Five leads leave a servo motor through its cast housing and enter a swivelling connector. They must not chafe on the metal edge or be pulled from inside. The connector has its own water seal.

From the centre of the connector's seat, with x across and r toward the motor's rear:

- Housing: round recess of 28 diameter, 2 deep; below it a slot 24 × 13 with round ends, centred at r 3. The slot is open for 12 below the seat.
- Connector base: flat, with a 26 bore, screwed down on the seat.
- Earth screw on the recess's floor at x −3.6, r −8.3, with a terminal of 8 diameter that must stay free.
- Three leads of 4 diameter at x −6.6, −1.8 and 6.6, all at r 2.
- Two leads of 1.6 diameter at x ±9.6, r 5.
- Winding heat above 100 °C.
- 3,000 a year.

Rubber can grip the leads and protect them from the edge in one piece. Fluoro rubber stands the winding heat, and moulding forms the rim, body and holes together.

The body is 24.2 × 13.2, slightly tight in its slot, and reaches 8 mm below the seat. Its lower edge is chamfered to start it in. Holes of 3.6 and 1.44 mm are a tenth under the leads' diameters, so each lead is held by friction.

The rim is 27.8 mm across and lies in the recess. It stands 0.4 mm above the seat, so the connector's base squeezes its edge and locks the bush down. On the earth screw's side the rim is cut off straight at r −3.7. The terminal's edge is at r −4.3, which leaves 0.6 mm between them and lets the terminal sit on bare metal.

The model, in build123d:

```python
"""Strain relief. A rubber bush that grips each of the five leads; the connector's base squeezes its rim, which leaves the earth screw free.

The origin is the centre of the connector's seat, with z up out of the housing and y toward the motor's front, so y is -r.
"""

from build123d import *

LEAD = 0.5  # chamfer of the body's lower edge
LEAD_SLOT, LEAD_SLOT_Z = (24, 13), 3  # under the power connector, behind the centre of its seat
BUSH_L, BUSH_RIM, BUSH_RIM_T, BUSH_SQUEEZE, LEAD_GRIP = 8, 28, 2, 0.4, 0.9  # strain relief in that slot, whose holes are a tenth under the leads
POWER_LEAD_D = 4
BRAKE_LEAD_D = 1.6
RUBBER_GRIP = 0.2
POWER_WAYS = {"V": (-1.8, 2), "U": (6.6, 2), "W": (-6.6, 2)}  # where the leads rise, as (x, r) from the seat's centre
BRAKE_WAYS = [(-9.6, 5), (9.6, 5)]

front = LEAD_SLOT[1] / 2 - LEAD_SLOT_Z + RUBBER_GRIP
with BuildPart() as bush:
    with BuildSketch(Plane.XY.offset(-BUSH_RIM_T)):
        Circle((BUSH_RIM - RUBBER_GRIP) / 2)
        with Locations((0, front + BUSH_RIM / 2)):
            Rectangle(BUSH_RIM, BUSH_RIM, mode=Mode.SUBTRACT)
    extrude(amount=BUSH_RIM_T + BUSH_SQUEEZE)
    with BuildSketch(Plane.XY.offset(-BUSH_RIM_T)):
        with Locations((0, -LEAD_SLOT_Z)):
            SlotOverall(LEAD_SLOT[0] + RUBBER_GRIP, LEAD_SLOT[1] + RUBBER_GRIP)
    extrude(amount=BUSH_RIM_T - BUSH_L)
    chamfer(bush.faces().sort_by(Axis.Z)[0].edges(), LEAD)
    for ways, d in ((POWER_WAYS.values(), POWER_LEAD_D), (BRAKE_WAYS, BRAKE_LEAD_D)):
        with Locations([(x, -z) for x, z in ways]):
            Hole(LEAD_GRIP * d / 2)

result = bush.part
```
